- Links the shoulder and elbow of a robot arm and leads its cables between them.
- Datum: the centre of the shoulder reducer's output face, 160 mm across, with twelve M12 threads on 104 mm.
- The elbow's output face is 840 mm higher and 20 mm nearer the robot's middle: 130 mm across, twelve M10 on 104 mm.
- On the far side, each end takes a 150 mm cover plate with eight M5 screws on 139 mm. The cables enter and leave there and are clipped once in between, with the arm assembled.
- Two stop blocks, 46 mm long across the arm and 24 mm wide, stand 136 and 719 mm up, on seats 12 mm outward of the datum face. Each has two M10 screws 24 mm apart and takes 50 kN crosswise.
- An earth lead ends inside the shoulder end, on an M6 screw.
- At each joint's zero, a 6 mm groove in the rear of the arm's rim lines up with one on the neighbour: 30° above level at the shoulder, 30° below it at the elbow.
- Drive torque: 3,000 N m peak. Grease at the reducers, coolant mist outside.
- 600 a year.

The link has to be stiff, hollow and open at both ends. Ductile iron, sand-cast round a core that rests in the two cover mouths, gives that in one piece. Both sides are then milled.

The hubs are 228 and 188 mm across. Between them runs a closed beam, 140 x 92 mm at its waist, with walls of about 9 mm. The stop 136 mm from the shoulder gives the worst bending, 50 kN × 0.136 m = 6,800 N m. As a plain rectangle the waist sees 6.8e6 × 70 / 9.8e6 = 49 MPa. Rounded corners raise that, but yield is about 320 MPa.

Each reducer sits in a pilot 5 mm deep, with an O-ring groove in its floor. The carrier screws go in through the cover mouths.

The stop blocks lie in slots with shoulders 8 mm high, so the screws don't take the blow in shear. A 72 mm hatch hole, 560 mm up, gives access to a boss for the cable clip on the opposite wall.

The model, in CadQuery:

```python
"""Upper arm. The datum, the centre of the shoulder reducer's output face, lies at (-108, 0, 0); x points to the robot's middle, y to the rear, z up to the elbow. J2 is the shoulder, J3 the elbow."""

import cadquery as cq
import math

UPPER_ARM = 840
X, Y, Z = cq.Vector(1, 0, 0), cq.Vector(0, 1, 0), cq.Vector(0, 0, 1)
STOCK, DRAFT, BLEND = 3, 1.5, 20  # the castings' machining stock, draft and large fillets


def oblong(u0, u1, v0, v1, radius):
    return [(u0, v0, radius), (u1, v0, radius), (u1, v1, radius), (u0, v1, radius)]


def polar(radius, angle):
    return radius * math.cos(math.radians(angle)), radius * math.sin(math.radians(angle))


def circle_of(count, pcd, first=0):
    return [polar(pcd / 2, first + 360 * k / count) for k in range(count)]


def on(level, points, centre=cq.Vector(0, 0, 0)):
    """Points (y, z) in the plane across x."""
    return [cq.Vector(level, u, v) + centre for u, v in points]


class Metric:
    def __init__(self, pitch, core, clearance, counterbore):
        self.pitch, self.core, self.clearance, self.counterbore = pitch, core, clearance, counterbore


METRIC = {5: Metric(0.8, 4.2, 5.5, 10), 6: Metric(1, 5, 6.6, 11), 8: Metric(1.25, 6.8, 9, 15), 10: Metric(1.5, 8.5, 11, 18), 12: Metric(1.75, 10.2, 13.5, 22)}
POINT = 0.3  # a drill's point, in diameters
PLUG_PITCH, EARTH_BOSS = 1, 16
CORD = 2.5
GROOVE_WIDE = 3.4
GROOVE_DEEP = 2


class Holes:
    """spots lie on the face that bears; out points to the tool; fine: the pitch, if not coarse"""

    def __init__(self, name, kind, spots, out, d, depth, sink_d=0, sink=0, fine=0):
        self.name, self.kind, self.spots, self.out = name, kind, spots, out
        self.d, self.depth, self.sink_d, self.sink, self.fine = d, depth, sink_d, sink, fine


class Seat:
    def __init__(self, name, at, out, d, depth, lead=0, island=0):
        self.name, self.at, self.out = name, at, out
        self.d, self.depth, self.lead, self.island = d, depth, lead, island


def clear(name, size, spots, out, depth, sink=0):
    return Holes(name, "drill", spots, out, METRIC[size].clearance, depth, METRIC[size].counterbore if sink else 0, sink)


def tapped(name, size, spots, out, depth):
    return Holes(name, "tap", spots, out, size, depth)


def plugged(name, spots, out, depth, size=8):
    """Holes for the taper plugs DIN 906, M8 x 1 or M10 x 1."""
    return Holes(name, "tap", spots, out, size, depth, fine=PLUG_PITCH)


def way_behind(holes, depth):
    """The tap drill goes on as a passage."""
    return Holes(f"ways behind the {holes.name}", "drill", holes.spots, holes.out, drill_of(holes)[0], depth)


def zero_mark(at, out, long):
    """A groove along a rim. Each axis has a pair of these, or of reamed holes, one on each link: they stand in line at its zero, and take the mastering gauge."""
    return Seat("zero mark", at, out, 6, long)


def earth_points(spots, out):
    """Tapped holes in bosses that are faced bright, one for each conductor."""
    return Holes("earth screws", "tap", spots, out, 6, 13, EARTH_BOSS + 2, 2.5)


def drill_of(holes):
    """Diameter and depth of the drill that opens these holes."""
    if holes.kind == "tap":
        return holes.d - holes.fine if holes.fine else METRIC[holes.d].core, holes.depth + 2 * (holes.fine or METRIC[holes.d].pitch)
    return holes.d, holes.depth


def groove(name, at, out, bore, cord=CORD):
    """The face groove for an O-ring of that bore."""
    wide, deep = (size * cord / CORD for size in (GROOVE_WIDE, GROOVE_DEEP))
    return Seat(name, cq.Vector(*at), out, bore + cord + wide, deep, 0, bore + cord - wide)


class Cycloid:
    def __init__(self, carrier_d, carrier_bolt, carrier_bolts):
        self.carrier_d, self.carrier_bolt, self.carrier_bolts = carrier_d, carrier_bolt, carrier_bolts


HUB_SEAL = 75
J2_RIM = -98
J2_REDUCER, J3_REDUCER = Cycloid(160, 12, 12), Cycloid(130, 10, 12)  # sizes 125N and 60N
CARRIER_PCD = 104
CARRIER_TURN = 15
ARM_PARTING = -172
BEAM = [(z, -half, half, outer, inner, (2.8, 3.8), ARM_PARTING) for z, half, outer, inner in (
    (10, 104, -212, -140), (100, 95, -233, -141), (180, 84, -239, -144), (330, 73, -245, -150), (460, 70, -243, -151), (580, 72, -234, -148), (690, 79, -217, -140), (770, 84, -202, -133), (830, 84, -188, -131))]
BEAM_ROOM = [(z, -half, half, outer, inner, (2.8, 3.4), mid) for z, half, outer, inner, mid in (
    (30, 66, -200, -152, -174), (100, 76, -207, -151, -174), (180, 74, -228, -153, -174), (330, 64, -236, -159, -176), (460, 61, -234, -160, -176), (580, 63, -225, -157, -174),
    (690, 68, -205, -149, -170), (760, 66, -180, -143, -162), (810, 60, -176, -140, -160))]


class Hub:
    """x of the outside, the cap's seat, the face and the bolts' seats"""

    def __init__(self, z, radius, edge, outer, cap, inner, wall, reducer):
        self.z, self.radius, self.edge, self.outer = z, radius, edge, outer
        self.cap, self.inner, self.wall, self.reducer = cap, inner, wall, reducer


J2_HUB, J3_HUB = Hub(0, 114, 36, -221, -217, J2_RIM - 5, -135, J2_REDUCER), Hub(UPPER_ARM, 94, 19, -195, -191, -83, -113, J3_REDUCER)
HUB_PILOT, HUB_MOUTH, CAP_D, CAP_BOLTS = 5, 128, 150, circle_of(8, 139, 22.5)
HUB_RECESS_R, HUB_RECESS, HUB_PLUG_AT = 31, 11, [(0, -18), (0, 18)]
OUTLET_AT, OUTLET_UNDER, OUTLET_WELL = 23, 15, 10  # old grease leaves by a well in the recess and a way to the hub's rear
ARM_EARTH = earth_points([cq.Vector(-142, -28, 0)], -X)
BLOCK, BLOCK_SEAT, BLOCK_BOLTS = (46, 24, 36), -120, [(-12, 0), (12, 0)]  # stop blocks: across, radial, along x
LUG_HALF, LUG_SHOULDER = 32, 8  # each block lies in a slot, whose shoulders take the blow
J2_BLOCK_R = 136
J3_BLOCK_R = 121
MARK_ANGLE = 30
HATCH_AT = cq.Vector(-232, 0, 560)
HATCH_D = 100
HATCH_MOUTH = 72
HATCH_DEEP = 13
HATCH_BOLTS = circle_of(4, 89, 45)
HATCH_BOSS_R = 63
CLIP_BOSS_AT, CLIP_BOSS_D = cq.Vector(-168, -14, HATCH_AT.z), 24  # on the wall opposite: the harness's clip is tightened through the open hatch


def outline(points, work):
    """A closed wire on a workplane through points (u, v); a third number rounds that corner."""
    corners = [cq.Vector(*p[:2]) for p in points]
    for k, (p, corner) in enumerate(zip(points, corners)):
        go = work.lineTo if k else work.moveTo
        if len(p) == 2:
            work = go(corner.x, corner.y)
            continue
        a, b = ((other - corner).normalized() for other in (corners[k - 1], corners[(k + 1) % len(corners)]))
        half = math.acos(a.dot(b)) / 2
        leg, rise = p[2] / math.tan(half), p[2] / math.sin(half) - p[2]
        start, middle, end = corner + a * leg, corner + (a + b).normalized() * rise, corner + b * leg
        work = go(start.x, start.y).threePointArc((middle.x, middle.y), (end.x, end.y))
    return work.close()


def revolved(points, origin):
    """The solid of a half section (radius, x) about an axis along x."""
    return outline(points, cq.Workplane("ZX", origin=origin.toTuple())).revolve(360, (0, 0, 0), (0, 1, 0))


def drafted(u0, u1, v0, v1, radius, start, end, draft=DRAFT):
    """A loft along x: the oblong at start, and at end smaller by the draft."""
    by = abs(end - start) * math.tan(math.radians(draft))
    foot = outline(oblong(u0, u1, v0, v1, radius), cq.Workplane("YZ", origin=(start, 0, 0)))
    top = outline(oblong(u0 + by, u1 - by, v0 + by, v1 - by, radius - by), cq.Workplane("YZ", origin=(end, 0, 0)))
    return cq.Solid.makeLoft([foot.val(), top.val()])


def cross_section(x, y0, y1, z0, z1, n, mid, slope):
    """The outline across X at x: y0 to y1 wide at height mid, z0 to z1 high. n, (above, below): 2 an ellipse, 3 full, 6 nearly square. Both halves lean in from mid by slope, the draft."""
    y, half, edges = (y0 + y1) / 2, (y1 - y0) / 2, []
    for high, power in zip((z1 - mid, z0 - mid), n):
        lean = min(slope * abs(high), 0.6 * half)
        turns = [k * math.pi / 400 for k in range(401)]
        rise = [abs(math.sin(t)) ** (2 / power) if 0 < k < 400 else 0 for k, t in enumerate(turns)]
        fine = [cq.Vector(x, y + (half - lean * r) * math.copysign(abs(math.cos(t)) ** (2 / power), math.cos(t)), mid + high * r) for t, r in zip(turns, rise)]
        run = [0]
        for a, b in zip(fine, fine[1:]):
            run.append(run[-1] + (b - a).Length)
        points = [fine[0]]
        for k in range(1, 12):
            s = run[-1] * k / 12
            i = sum(r <= s for r in run) - 1
            points.append(fine[i] + (fine[i + 1] - fine[i]) * ((s - run[i]) / (run[i + 1] - run[i])))
        points.append(fine[-1])
        ways = [cq.Vector(0, -lean, way * high).normalized() * (run[-1] / 12) for way in (1, -1)]
        edges.append(cq.Edge.makeSpline(points, tangents=ways, parameters=[float(k) for k in range(13)], scale=False))
    return cq.Wire.assembleEdges(edges)


def even(rows):
    """Rows at even steps, on curves that pass through the given ones and never overshoot them: a loft through uneven sections bulges."""
    flat = [(*r[:5], *r[5], r[6]) for r in rows]
    steps = [math.hypot(b[0] - a[0], max(abs(v - u) for u, v in zip(a[1:5], b[1:5]))) for a, b in zip(flat, flat[1:])]
    rates = [[(v - u) / h for u, v in zip(a, b)] for a, b, h in zip(flat, flat[1:], steps)]
    slopes = [rates[0], *([2 * p * q / (p + q) if p * q > 0 else 0 for p, q in zip(a, b)] for a, b in zip(rates, rates[1:])), rates[-1]]
    out, count = [], min(max(round(sum(steps) / 15), 20), 40)
    for i in range(count):
        s, k = i * sum(steps) / (count - 1), 0
        while k < len(steps) - 1 and s > steps[k]:
            s, k = s - steps[k], k + 1
        t, h = s / steps[k], steps[k]
        r = [(1 + 2 * t) * (1 - t) ** 2 * a + t * (1 - t) ** 2 * h * p + t * t * (3 - 2 * t) * b + t * t * (t - 1) * h * q for a, b, p, q in zip(flat[k], flat[k + 1], slopes[k], slopes[k + 1])]
        out.append((*r[:5], (r[5], r[6]), r[7]))
    return out


UPRIGHT = cq.Plane(origin=(0, 0, 0), xDir=(0, 0, 1), normal=(1, 0, 0))  # rows run up; their y points forward, their z to the reducers


def body(rows):
    """A smooth upright solid through rows (x, y0, y1, z0, z1, n, mid), drafted to both sides of mid."""
    rows = even(rows)
    near = [(rows[max(k - 1, 0)], rows[min(k + 1, len(rows) - 1)]) for k in range(len(rows))]
    steep = [min(math.hypot(1, max(abs(b[1] - a[1]), abs(b[2] - a[2])) / (b[0] - a[0])), 4) for a, b in near]
    return cq.Solid.makeLoft([cross_section(*r, math.tan(math.radians(DRAFT)) * s).moved(cq.Location(UPRIGHT)) for r, s in zip(rows, steep)])


def cutter(points):
    """The tool with that half section (radius, height) about z."""
    return cq.Workplane("XZ").polyline(points).close().revolve(360, (0, 0, 0), (0, 1, 0)).val()


def facing(at, out):
    """The place of a tool that comes from out: X, -X or Y."""
    return cq.Location(cq.Plane(origin=at, xDir=Z * (out.x + out.y), normal=out))


def drilled(*groups):
    """What drills and taps take out: threads at their major diameter, the drill's point below."""
    cutters = []
    for h in groups:
        drill, deep = drill_of(h)
        wall = [(h.d / 2, 0), (h.d / 2, -h.depth)] + ([(drill / 2, -h.depth), (drill / 2, -deep)] if deep > h.depth else [])
        mouth = [(0, h.sink), (h.sink_d / 2, h.sink), (h.sink_d / 2, 0)] if h.sink else [(0, 0)]
        one = cutter([*mouth, *wall, (0, -deep - POINT * drill)])
        cutters += [one.moved(facing(spot, h.out)) for spot in h.spots]
    return cutters


def bored(s):
    """What is milled out for a round seat or groove, with its lead-in chamfer."""
    r = s.d / 2
    mouth = [(r + s.lead, 0), (r, -s.lead)] if s.lead else [(r, 0)]
    one = cutter([(s.island / 2, 0), *mouth, (r, -s.depth), (s.island / 2, -s.depth)])
    return cq.Workplane(obj=one.moved(facing(s.at, s.out)))


def blended(one, other, radius):
    """The union of two bodies, with a fillet along the edges where they meet."""
    shells = one.Shells()[0], other.Shells()[0]
    near = lambda edge, shell: all(cq.Vertex.makeVertex(*edge.positionAt(t).toTuple()).distance(shell) < 0.01 for t in (0.3, 0.6))
    union = one.fuse(other).clean().Solids()[0]
    return union.fillet(radius, [edge for edge in union.Edges() if all(near(edge, shell) for shell in shells)]).Solids()[0]


HUBS, LUGS = (J2_HUB, J3_HUB), (J2_BLOCK_R, UPPER_ARM - J3_BLOCK_R)
ARM_SEATS = [seat for hub in HUBS for seat in (Seat("carrier pilot", cq.Vector(hub.inner, 0, hub.z), X, hub.reducer.carrier_d, HUB_PILOT, 1), groove("carrier O-ring", (hub.inner - HUB_PILOT, 0, hub.z), X, HUB_SEAL),
                                               Seat("cap seat", cq.Vector(hub.cap - 20, 0, hub.z), -X, CAP_D + 2, 20))]
HUB_HOLES = [clear(f"{joint} carrier screws", hub.reducer.carrier_bolt, on(hub.wall, circle_of(hub.reducer.carrier_bolts, CARRIER_PCD, CARRIER_TURN), Z * hub.z), -X, hub.inner - hub.wall + 1, sink=8)
             for joint, hub in zip(("J2", "J3"), HUBS)]
HUB_PLUGS = plugged("plugs of the holding holes", [spot for hub in HUBS for spot in on(hub.wall - STOCK, HUB_PLUG_AT, Z * hub.z)], -X, 27)
HUB_OUTLETS = [plugged("outlet plug", [cq.Vector(hub.inner - OUTLET_UNDER, hub.radius, hub.z)], Y, 14, size=10) for hub in HUBS]
OUTLET_WAYS = [way_behind(outlet, hub.radius - OUTLET_AT - OUTLET_WELL + 4) for outlet, hub in zip(HUB_OUTLETS, HUBS)]
CLIP_HOLE = Holes("clip screw", "tap", [CLIP_BOSS_AT], -X, 6, 10.5, CLIP_BOSS_D + 2, 2.5)
ARM_HOLES = [*HUB_HOLES, *(tapped("cap screws", 5, on(hub.cap, CAP_BOLTS, Z * hub.z), -X, 9) for hub in HUBS), HUB_PLUGS, *HUB_OUTLETS, *OUTLET_WAYS, ARM_EARTH, CLIP_HOLE,
             tapped("stop block screws", 10, [spot for z in LUGS for spot in on(BLOCK_SEAT, BLOCK_BOLTS, Z * z)], X, 17), tapped("hatch screws", 5, on(0, HATCH_BOLTS, HATCH_AT), -X, 8)]
ARM_MARKS = [zero_mark(cq.Vector(hub.inner, *polar(hub.radius + 0.5, way * MARK_ANGLE)) + Z * hub.z, X, 10) for hub, way in zip(HUBS, (1, -1))]
HATCH_SEATS = [Seat("face for the hatch", HATCH_AT - X * 12, -X, HATCH_D + 8, 12), Seat("hatch", HATCH_AT, -X, HATCH_MOUTH, HATCH_DEEP + 4, 0.5)]
LUG_SLOTS = [oblong(-BLOCK[0] / 2 - 0.05, BLOCK[0] / 2 + 0.05, z - 19, z + 19, 3) for z in LUGS]


def arm_skin():
    lower, upper = (revolved([(0, hub.outer), (hub.radius - 1, hub.outer, hub.edge), (hub.radius + 1, ARM_PARTING), (hub.radius - 1, hub.inner + STOCK), (0, hub.inner + STOCK)], Z * hub.z).val() for hub in HUBS)
    skin = cq.Workplane(obj=blended(blended(body(BEAM), lower, BLEND), upper, BLEND))
    for hub in HUBS:
        floor = hub.inner - HUB_RECESS
        skin = skin.cut(revolved([(0, floor), (HUB_RECESS_R, floor, 3), (HUB_RECESS_R + 1, floor + 20), (0, floor + 20)], Z * hub.z))
        well, deep = cq.Vector(0, OUTLET_AT, hub.z), hub.inner - OUTLET_UNDER - 6
        skin = skin.cut(revolved([(0, deep), (OUTLET_WELL, deep, 2), (OUTLET_WELL + 1, floor + 20), (0, floor + 20)], well))
    for z0, z1 in ((100, LUGS[0] + 14), (LUGS[1] - 14, UPPER_ARM - 80)):
        skin = skin.union(cq.Workplane(obj=drafted(-LUG_HALF - 2, LUG_HALF + 2, z0, z1, 8, ARM_PARTING + 8, BLOCK_SEAT + LUG_SHOULDER, draft=2)))
    return skin.union(revolved([(0, -STOCK), (HATCH_D / 2 + 1, -STOCK, 1.5), (HATCH_D / 2 + 5, 30), (0, 30)], HATCH_AT))


def arm_room():
    room = cq.Workplane(obj=body(BEAM_ROOM))
    for hub in HUBS:
        mouth, floor, wide = HUB_MOUTH / 2, hub.wall - STOCK, hub.radius - 14
        room = room.union(revolved([(0, hub.cap - 50), (mouth - 2, hub.cap - 50), (mouth, hub.cap + 15, 3), (wide, hub.cap + 18, 12), (wide, floor, 12), (0, floor)], Z * hub.z))
    for spot in ARM_EARTH.spots:
        room = room.cut(cq.Workplane("YZ", origin=(spot - X * 2).toTuple()).circle(EARTH_BOSS / 2).extrude(8))
    return (
        room
        .cut(revolved([(0, -6), (HATCH_BOSS_R + 6, -6), (HATCH_BOSS_R, HATCH_DEEP, 3), (0, HATCH_DEEP)], HATCH_AT))
        .cut(revolved([(0, -2), (CLIP_BOSS_D / 2, -2), (CLIP_BOSS_D / 2 + 1, 16), (0, 16)], CLIP_BOSS_AT))
        .union(revolved([(0, -35), (HATCH_MOUTH / 2 - STOCK - 2, -35), (HATCH_MOUTH / 2 - STOCK, HATCH_DEEP + 5), (0, HATCH_DEEP + 5)], HATCH_AT))
    )


arm = arm_skin().cut(arm_room())
for hub in HUBS:
    arm = arm.cut(cq.Workplane("YZ", origin=(hub.inner, 0, hub.z)).circle(hub.radius + 5).extrude(10))
for slot in LUG_SLOTS:
    arm = arm.cut(outline(slot, cq.Workplane("YZ", origin=(BLOCK_SEAT, 0, 0))).extrude(LUG_SHOULDER + 1))
for seat in (*ARM_SEATS, *HATCH_SEATS, *ARM_MARKS):
    arm = arm.cut(bored(seat))

result = cq.Workplane(obj=arm.val().cut(*drilled(*ARM_HOLES)).clean())
```
